- Gives a levelling foot its thread in the long beam of a rail bed, so that the bed can be set level on two carts.
- Beam: steel tube 60 wide, 30 high, 2 wall. A 20 mm hole passes through its lower and upper walls. The beam's underside is the datum.
- A 5 mm deck lies flat on the beam, 30 above the datum. It has a 14 mm hole over each foot.
- Foot: M12 stem that passes right through and on through the deck's hole. A lock nut tightens against the part from below. The cart's top lies 37 below the datum.
- Load: bed and heaters weigh about 1400 N, and 500 N may lean on them. On uneven carts a single foot can carry most of it, so allow 1900 N, upward.
- Used indoors, in a welded and painted frame.
- 600 a year.

A 2 mm tube wall holds just over one turn of M12 (2 / 1.75), so the foot needs a thread of its own. I turn a bush from S235, which welds to the beam, and tap it right through: 31.5 mm, or 18 turns.

The shank is 19.8 in a 20 hole and reaches into both walls. They hold the foot upright between them, where a nut on the lower wall would let that thin sheet flex. A 1 mm chamfer helps the shank find the upper hole.

The foot pushes up, so a 24 mm collar, 2 thick, bears under the beam. Its ring outside the hole is 138 mm², and 1900 N / 138 mm² gives a pressure of 14 MPa. The bending of the 2 mm wall round the collar governs. I take the wall as a plate 56 wide round a stiff 24 mm hub, with its edges free to turn and a yield point of 235 MPa. It gives way at about 2π × (235 × 2² / 4) / (1 - 24 / 56) = 2600 N, 1.4 times the load. So it holds, though its surface may yield a little beside the collar. The collar also gives the weld an edge and the lock nut a flat face.

Above the collar the bush is 29.5 long. It ends 0.5 below the beam's top, so the deck lies flat. The thread is masked when the bed is painted.

CAD program (FreeCAD, mm):

```python
"""Foot bush."""

import FreeCAD as App
import Part
from FreeCAD import Vector

BED_TUBE = (60, 30)
BUSH_D = 20
BUSH_SHANK, BUSH_L, BUSH_COLLAR = BUSH_D - 0.2, BED_TUBE[1] - 0.5, (24, 2)

shank = Part.makeCylinder(BUSH_SHANK / 2, BUSH_L)
top_edges = [e for e in shank.Edges if abs(e.CenterOfMass.z - BUSH_L) < 0.01]
shank = shank.makeChamfer(1, top_edges)

collar = Part.makeCylinder(BUSH_COLLAR[0] / 2, BUSH_COLLAR[1], Vector(0, 0, -BUSH_COLLAR[1]))
hole = Part.makeCylinder(12 / 2, BUSH_L + BUSH_COLLAR[1], Vector(0, 0, -BUSH_COLLAR[1]))

bush = shank.fuse(collar).cut(hole).removeSplitter()

result = bush
Part.show(result)
```
